A motion platform stands on a flat ring made of three identical parts, 120 degrees apart. Design one of them. Datum: the ring's centre, with this part's legs toward -y.

- Two leg joints stand on it at (±250, -1020). Each has a 100 mm square foot, four M12 screws on a 76 mm square, and two 8 mm dowels 38 mm either side of its centre in y.
- Each leg pushes or pulls up to 20 kN, leaning about 40 degrees.
- The ring is held to a concrete floor by M20 anchors.
- Two junction boxes sit on the finished ring at (±375, 590). Each takes six M6 screws, at (-60, -70), (60, 70) and (±97.5, ±60) from its centre.
- The plate shop handles widths up to 1,500 mm.
- Indoors, painted.
- 90 a year.

The part has to spread two leg loads into the floor and join its two neighbours. I cut it by laser from 20 mm S235, which welds well and gives the M12 screws a deep thread. It measures 1,381 x 1,166 mm, inside the 1,500 limit.

Nine 22 mm holes take the anchors. Four stand close to the leg joints. The joints lie 30 mm outside the nearest two, so if both legs pull straight up, these two carry about 40 x 160 / 130 / 2 = 25 kN each. One leg pulling while the other pushes is worse. The plate then tips about a line from the pushing joint to the pulling leg's second anchor. The pulling joint lies 161 mm from that line and its nearest anchor 97 mm, so this anchor carries about 20 x 161 / 97 = 33 kN. The leg's lean, with its pins 90 mm above the floor, makes that 35 kN. The anchors and their depth in the concrete must be chosen for 35 kN each. The ring's middle stays open, which saves about 27 kg a segment.

The seam edges are bevelled 5 mm on both faces, for welding from both sides. The welds must be ground flush, as the ring lies flat on the floor and the box at (375, 590) stands across a seam. The outline's other edges, and the top rims of the anchor and M6 holes, are broken 0.5 mm. The dowel holes are reamed to 7.98 mm, so the pins press in.

All three segments get the same twelve M6 holes. Only a third of these are used, but there is one part to make and no wrong place to put it.

The model, in CadQuery:

```python
"""Base segment."""

import math
import cadquery as cq

BASE_T = 20
FOOT_REACH, FOOT_HALF = 1020, 250  # a pair of lower joints: from the middle, and to each side
BASE_REACH, BASE_HALF, BASE_R = 1075, 300, 40  # a short edge: from the middle, half its length; corner radius
OPENING, OPENING_R = 320, 60  # from the middle to the opening's sides; their corner radius
SEAM = 290  # a seam, from the middle of a long side
SEAM_BEVEL = 5  # on both faces
EDGE_BREAK = 0.5  # on the outline, and on the top rims of the anchor and M6 holes
ANCHOR_D = 22  # for M20 floor anchors
ANCHOR_ROW, ANCHOR_PITCH = 705, 250
CORNER_ANCHORS = [(140, -990), (220, -860)]
YOKE_BOLTS = 76
DOWEL_TIGHT_D = 7.98
BOX_X, BOX_Y = 375, 590
BOX_W = 166
BOX_T = 2
BOX_PLAY = 0.5
HOOD_W = BOX_W + 2 * (BOX_T + BOX_PLAY)
TRAY_SCREWS = [(-60, -70), (60, 70)]
HOOD_SCREWS = [(x * (HOOD_W / 2 + 12), y * 60) for x in (-1, 1) for y in (-1, 1)]
FEET = [(side * FOOT_HALF, -FOOT_REACH) for side in (-1, 1)]
BOXES = [(side * BOX_X, BOX_Y) for side in (-1, 1)]


def square(width):
    """The four corners of a centred square."""
    return [(x * width / 2, y * width / 2) for x, y in ((-1, -1), (1, -1), (1, 1), (-1, 1))]


def turned(angle, points):
    """Where the points (x, y) lie after a turn about the middle."""
    c, s = math.cos(math.radians(angle)), math.sin(math.radians(angle))
    return [(c * x - s * y, s * x + c * y) for x, y in points]


def placed(places, points):
    """The points (x, y) repeated around each place."""
    return [(px + x, py + y) for px, py in places for x, y in points]


YOKE_DOWELS = [(0, side * YOKE_BOLTS / 2) for side in (-1, 1)]
LONG_SIDE = BASE_REACH / 2 + BASE_HALF * math.sqrt(3) / 2
SEGMENT = [
    *turned(-60, [(-SEAM, -OPENING), (-SEAM, -LONG_SIDE)]),
    (-BASE_HALF, -BASE_REACH),
    (BASE_HALF, -BASE_REACH),
    *turned(60, [(-SEAM, -LONG_SIDE), (-SEAM, -OPENING)]),
    (0, -2 * OPENING),
]
ANCHORS = [(side * x, y) for x, y in CORNER_ANCHORS for side in (-1, 1)]
ANCHORS += [turned(-60 if k * ANCHOR_PITCH > -SEAM else 60, [(k * ANCHOR_PITCH, -ANCHOR_ROW)])[0] for k in range(-2, 3)]
BASE_BOLTS = placed(FEET, square(YOKE_BOLTS))
BASE_DOWELS = placed(FEET, YOKE_DOWELS)
BOX_HOLES = [turned(-120 if x > SEAM else 120, [(x, y)])[0] for x, y in placed(BOXES, TRAY_SCREWS + HOOD_SCREWS)]
SEAMS = [(SEGMENT[0], SEGMENT[1]), (SEGMENT[4], SEGMENT[5])]


def on_seam(edge):
    """Whether an edge of the underside or top runs along a seam."""
    c = edge.Center()
    return any(
        math.dist((c.x, c.y), ((a[0] + b[0]) / 2, (a[1] + b[1]) / 2)) < 2 * SEAM_BEVEL
        for a, b in SEAMS
    )


# The base is welded from three equal plates, since the laser's table is 1500 wide
plate = (
    cq.Workplane("XY")
    .polyline(SEGMENT)
    .close()
    .extrude(BASE_T)
    .edges("|Z and <Y")
    .fillet(BASE_R)
    .edges(cq.selectors.NearestToPointSelector((0, -2 * OPENING, BASE_T / 2)))
    .fillet(OPENING_R)
)
plate = plate.faces("|Z").edges().filter(on_seam).chamfer(SEAM_BEVEL)
plate = plate.faces("|Z").edges().filter(lambda e: not on_seam(e)).chamfer(EDGE_BREAK)

result = (
    plate.faces(">Z")
    .workplane(origin=(0, 0, BASE_T))
    .pushPoints(ANCHORS)
    .cskHole(ANCHOR_D, ANCHOR_D + 2 * EDGE_BREAK, 90)
    .pushPoints(BASE_BOLTS)
    .hole(12)
    .pushPoints(BASE_DOWELS)
    .hole(DOWEL_TIGHT_D)
    .pushPoints(BOX_HOLES)
    .cskHole(6, 6 + 2 * EDGE_BREAK, 90)
)
```
